- Three 25 mm² wires cross an upright plastic barrier 2 mm thick, one in front of the other. In a short circuit they push apart; this part keeps them together.
- Datum: the middle wire's axis. The others lie 16 mm in front of it and 16 mm behind. Each is 8.7 mm thick and is threaded through by its free end.
- The barrier's window round the wires is 11 mm high and 43 mm long. The part lies flat on the barrier's outer face.
- Room on that face: the lip of a removable hood begins 25.5 mm in front of the middle wire, and holes for other leads begin 28.5 mm behind it.
- Load: about 500 N outward on each outer wire, at 17 kA peak.
- 380 V, indoors; 1,200 a year.

Since the wires can be threaded, one solid plate with closed holes will do; a split clamp would only add a joint across the load. I take 10 mm GPO-3 laminate, which insulates and does not soften.

The three holes are 9 mm, just free on the 8.7 mm wire, at 16 mm. The plate is 50 mm long from front to back, which leaves 0.5 mm to the hood's lip. Beside each hole stands at least 4.5 x 10 = 45 mm² of laminate; even if one such strip took all 500 N, it would see 11 MPa.

Two 4.5 mm screw holes sit 15 mm below the wires, clear of the window by 7 mm of barrier. With screws on one side only the plate is 33 mm high. They merely hold it in place, as the wires' push balances inside the plate.

All holes run one way, so it is drilled and routed in a single set-up.

The model, in CadQuery:

```python
"""Wire brace. Holds three bypass wires together where they pass a barrier. Origin: the middle wire; x points up and y to the front."""

import cadquery as cq

CLEAT_T = 10
BRACE_BORE, BRACE_EDGE, BRACE_SCREW = 9, 9, 15
WIRE_STEP = 16
CLEAR = {2.5: 2.9, 3: 3.4, 4: 4.5, 5: 5.5, 6: 6.6, 8: 9}


def grid(x, y, pitch_x, pitch_y, across=2, up=2):
    """The points of a hole pattern about (x, y)."""
    return [(x + (i - (across - 1) / 2) * pitch_x, y + (j - (up - 1) / 2) * pitch_y) for i in range(across) for j in range(up)]


BRACE_SCREWS = grid(-BRACE_SCREW, 0, 0, 2 * WIRE_STEP, across=1)

brace = (
    cq.Workplane("XY")
    .center(-BRACE_SCREW / 2, 0)
    .box(BRACE_SCREW + 2 * BRACE_EDGE, 2 * (WIRE_STEP + BRACE_EDGE), CLEAT_T)
    .edges("|Z")
    .fillet(4)
    .faces(">Z")
    .workplane(origin=(0, 0, 0))
    .pushPoints(grid(0, 0, 0, WIRE_STEP, across=1, up=3))
    .hole(BRACE_BORE)
    .faces(">Z")
    .workplane(origin=(0, 0, 0))
    .pushPoints(BRACE_SCREWS)
    .hole(CLEAR[4])
)

result = brace
```
